Free-running domes in pairs steer a pipe robot by rolling on the wet wall of a 77.9 mm bore, each pair pressed on with 5.7 N, and each dome needs a grippy skin, 80 a year. Measured along the dome's axle from the robot's centreline, its plastic core is a zone of a 26 mm radius ball from 15 to 23.3 mm, with an 18 mm boss reaching in to 11.5 mm and eight 3 mm holes right through on a 22.4 mm circle. A neck of 10.75 mm radius stands between the two domes and its shoulder comes within 25.4 mm of their axle; at the crown an 8 mm washer and a screw head reaching 27.6 mm must stay accessible, yet must not scrape the pipe.

The skin has to grip in the wet and must never peel off a smooth plastic ball. Silicone cast round the core at room temperature does this with a simple mould, and it hardly shrinks.

Outside it follows a 28 mm radius ball, which leaves 2 mm of rubber over the core. A 15 mm eye leaves room for washer and tool. When the dome rolls over its crown it stands on the eye's edge, 27.0 mm out, and the curved wall passes 0.7 mm further out in the middle. That clears a screw head 3 mm high, which reaches 27.6 mm, by only about 0.1 mm, and only without load. The rubber is 3.7 mm thick there, and at a stiffness of 1.5 MPa a squeeze of 0.1 mm over as much as 20 mm² bears just 0.8 N of the 5.7 N. So even a new tread lets such a head scrape the pipe, and a worn one more so. The screw's designer is therefore asked for a low-head M3 with a head 2 mm high instead of 3 mm: it reaches only 26.6 mm, which leaves about 1 mm for squeeze and wear. Even if all 5.7 N stood on those 20 mm², they would squeeze the rubber by 5.7 × 3.7 / (1.5 × 20) = 0.7 mm, so about 0.3 mm is left for wear. The eye suits this screw too, as its head is no wider.

Silicone sticks poorly to plastic, so the skin locks on by shape. It wraps behind the core in a 3.5 mm back layer, and eight 3 mm studs run through the core's holes and tie back and crown together.

The rim is 25 mm in radius, about 0.4 mm short of the neck's shoulder. The back face at 11.5 mm passes the neck with 0.75 mm to spare.

CAD program (CadQuery, mm):

```python
"""Dome tread."""

import math
import cadquery as cq

BEARING_W = 5
DOME_SPHERE, DOME_FACE, DOME_RIM, DOME_EYE = 28, 11.5, 25, 15
CORE_SPHERE = 26
CORE_STEP = 9
CORE_LIP = 3.5
DOME_BEARING_AT = 18.3  # seat of the bearing in the core's crown; it also sets how far out the screw's head reaches
CORE_KEYS, CORE_KEY_D, CORE_KEY_PCD = 8, 3, 22.4  # the tread runs through these holes


def on_sphere(sphere, r=None, z=None):
    return (r, math.sqrt(sphere**2 - r**2)) if z is None else (math.sqrt(sphere**2 - z**2), z)


CORE_EDGE, CORE_CROWN = on_sphere(CORE_SPHERE, z=DOME_FACE + CORE_LIP), on_sphere(CORE_SPHERE, z=DOME_BEARING_AT + BEARING_W)

rim, eye = on_sphere(DOME_SPHERE, DOME_RIM), on_sphere(DOME_SPHERE, DOME_EYE / 2)
tread = (
    cq.Workplane("XZ")
    .moveTo(*CORE_EDGE)
    .lineTo(CORE_STEP, CORE_EDGE[1])
    .lineTo(CORE_STEP, DOME_FACE)
    .lineTo(DOME_RIM, DOME_FACE)
    .lineTo(*rim)
    .threePointArc(on_sphere(DOME_SPHERE, (rim[0] + eye[0]) / 2), eye)
    .lineTo(DOME_EYE / 2, CORE_CROWN[1])
    .lineTo(*CORE_CROWN)
    .threePointArc(on_sphere(CORE_SPHERE, (CORE_CROWN[0] + CORE_EDGE[0]) / 2), CORE_EDGE)
    .close()
    .revolve(360, (0, 0), (0, 1))
)

# studs tie the crown to the back
studs = (
    cq.Workplane("XY", origin=(0, 0, CORE_EDGE[1]))
    .polarArray(CORE_KEY_PCD / 2, 180 / CORE_KEYS, 360, CORE_KEYS)
    .circle(CORE_KEY_D / 2)
    .extrude(CORE_CROWN[1] + 0.5 - CORE_EDGE[1])
)

result = tread.union(studs)
```
